A screw jack tilts the glass on a lifter by pulling on a lever. This part joins the jack's screw to the lever's eye. Datum: the axis of the eye's pin.

- The pin is a shoulder screw, 16 mm in diameter, with a 40 mm shoulder.
- The lever is 12.7 mm plate. Its edge on the screw's side runs straight, 15 mm from the pin's axis.
- As the jack extends, the angle between lever and screw closes from 127 to 40 degrees. The lever must stay free throughout.
- The screw's end is M16 x 1.5, 19 mm long, with its shoulder 70 mm from the datum. It must not unscrew.
- Pull 3.8 kN in normal work, 14.7 kN if the drive stalls; up to 3.3 kN of push.
- Outdoors, in grit and rain.
- 60 a year.

The closing angle decides the length. At 40 degrees the lever's edge reaches about 42 mm from the pin, inside the fork. I run the slot straight to 43 mm before its round end begins, and its tip is at 49.8. The screw's tail stops at 51, so it never stands in the lever's way.

The slot is 13.5 mm wide, 0.4 a side more than the plate. With 40 mm across, to suit the pin's shoulder, each cheek is 13.25 mm thick. At the pin hole the two cheeks leave 417 mm², so a stalled drive makes 35 MPa.

I mill it from flat bar of C45, 31.75 mm thick: outline and pin hole, then slot and thread. That thickness leaves 7.9 mm beside the M16. A 6 mm cross hole takes a set screw that locks the tail. The two corners beyond the eye are rounded 10 mm. Bare C45 would rust in the rain, so the finished part is zinc plated.

The model, in build123d:

```python
"""Clevis. The pin lies along x at the origin, the screw enters from +z."""

from build123d import *

EYE_PIN = 16
SCREW_TAIL = 16
SCREW_TAIL_L = 19
CLEVIS_W, CLEVIS_H, CLEVIS_L, CLEVIS_THROAT, CLEVIS_SLOT = 40, 31.75, 70, 45, 13.5
X, Y, Z = Vector(1, 0, 0), Vector(0, 1, 0), Vector(0, 0, 1)


def at(origin, z_dir=Z, x_dir=None):
    """A place whose z axis points along z_dir."""
    return Plane(origin, x_dir or (Y if abs(Vector(z_dir).X) > 0.9 else X), z_dir).location


def outline(points, plane=Plane.XY):
    """A polygon on a plane; a third number rounds that corner."""
    with BuildSketch(plane) as sketch:
        Polygon(*[p[:2] for p in points], align=None)
        for p in points:
            if len(p) > 2:
                fillet(sketch.vertices().sort_by_distance((p[0], p[1], 0))[0], p[2])
    return sketch.sketch


CLEVIS_SLOT_END = CLEVIS_THROAT - 2

with BuildPart() as clevis:
    extrude(outline([(-CLEVIS_H / 2, -CLEVIS_H / 2, 10), (CLEVIS_H / 2, -CLEVIS_H / 2, 10), (CLEVIS_H / 2, CLEVIS_L), (-CLEVIS_H / 2, CLEVIS_L)], Plane.YZ), CLEVIS_W / 2, both=True)
    with BuildSketch(Plane.XZ):
        SlotCenterToCenter(2 * CLEVIS_SLOT_END, CLEVIS_SLOT, rotation=90)
    extrude(amount=CLEVIS_H, both=True, mode=Mode.SUBTRACT)
    with Locations(at((0, 0, 0), X)):
        Hole(EYE_PIN / 2)
    with Locations((0, 0, CLEVIS_L)):
        Hole(SCREW_TAIL / 2, CLEVIS_L - CLEVIS_SLOT_END + 5)  # M16 x 1.5
    with Locations(at((CLEVIS_W / 2, 0, CLEVIS_L - SCREW_TAIL_L / 2), X)):
        Hole(6 / 2, CLEVIS_W / 2)  # set screw

result = clevis.part
```
